This is the part the user's hand turns to close a solvent bottle. It has to pull a separate PTFE core down onto the glass while the core stands still.

All heights are from the cap's lower edge. The bottle has a GL32 thread to DIN 168: pitch 4, and for the cap a major diameter of 32.15 to 32.55 and a minor of 29.45 to 29.85. Its rim comes to 18. The core has a 29.3 flange whose top face is at 27, then a 27.4 journal up to 29.75, then a 28.1 snap bead with a 20° ramp on top. It is pressed in from below, once, and must then turn freely with 0.1 to 0.5 of end play. A label holder hangs down to 34 beside the core.

Expect up to 1.5 N m from a gloved hand, solvent vapour and 5 to 40 °C. We need 20,000 a year.

At 20,000 a year an unscrewing mould pays, and polypropylene stands the vapour and gives enough for the snap.

The thread is cut at 32.3 major and 29.75 minor, inside both bands, and the 29.3 flange passes its crests. A 2.5 shoulder with its underside at 27 presses on the flange and leaves 0.25 under the bead. The opening is 27.7: 0.3 free on the journal, and 0.4 under the bead, so it stretches by 1.4% at most as the core snaps through. A small lead-in on its lower edge starts the bead.

Outside, the cap is 37.5 across and 29.5 high, which stays 4.5 below the label holder. Its 72 ribs, 0.45 deep, run along the pull with 0.7° of draft, so they grip a glove and leave the mould without slides. About 2 mm of wall remains behind the thread.

CAD program (CadQuery, mm):

```python
"""Screw cap."""

from math import cos, radians, sin, tan
import cadquery as cq

DRAFT = 0.7  # degrees
LEAN = tan(radians(DRAFT))
CAP_D, CAP_H, CAP_CHAMFER, CAP_FOOT = 37.5, 29.5, 1.0, 0.6
RIBS, RIB_DEPTH, RIB_CREST = 72, 0.45, 0.3
GL_D = 32.3
GL_MINOR = 29.75
GL_LENGTH = 21
OPENING_D, SHOULDER_T = 27.7, 2.5


def turned(outline):
    """Revolves an outline of (radius, height) points about Z."""
    return cq.Workplane("XZ").polyline(outline).close().revolve(360, (0, 0, 0), (0, 1, 0))


def rotated(x, y, degrees):
    """Turns a point about the origin."""
    a = radians(degrees)
    return x * cos(a) - y * sin(a), x * sin(a) + y * cos(a)


# The skirt has draft
r, top_r, under = CAP_D / 2, CAP_D / 2 - CAP_H * LEAN, CAP_H - SHOULDER_T
rib = [(r, -RIB_CREST / 2), (r, RIB_CREST / 2), rotated(r - RIB_DEPTH, 0, 180 / RIBS)]
ribs = [rotated(x, y, 360 * k / RIBS) for k in range(RIBS) for x, y in rib]
cap = (
    cq.Workplane("XY")
    .polyline(ribs).close()
    .workplane(offset=CAP_H)
    .polyline([(x * top_r / r, y * top_r / r) for x, y in ribs]).close()
    .loft(ruled=True)
)

# Chamfers across the ribs' ends
cap = cap.cut(turned([(top_r - CAP_CHAMFER, CAP_H), (top_r + 1, CAP_H - CAP_CHAMFER - 1), (top_r + 1, CAP_H)]))
cap = cap.cut(turned([(r - CAP_FOOT, 0), (r + 1, 0), (r + 1, CAP_FOOT + 1)]))

# Thread, room for the flange, and the opening with a lead-in for the bead
bore = turned([(0, 0), (GL_D / 2 + 0.4, 0), (GL_D / 2, 0.4), (GL_D / 2, GL_LENGTH), (GL_MINOR / 2, under - 2.5),
               (GL_MINOR / 2 - 0.03, under), (OPENING_D / 2 + 0.1, under), (OPENING_D / 2, under + 0.3),
               (OPENING_D / 2, CAP_H), (0, CAP_H)])
bore = (
    bore.edges("%CIRCLE")
    .filter(lambda e: abs(e.Center().z - under) < 0.01 and e.radius() > OPENING_D / 2 + 0.5)
    .fillet(0.2)
)

result = cap.cut(bore)
```
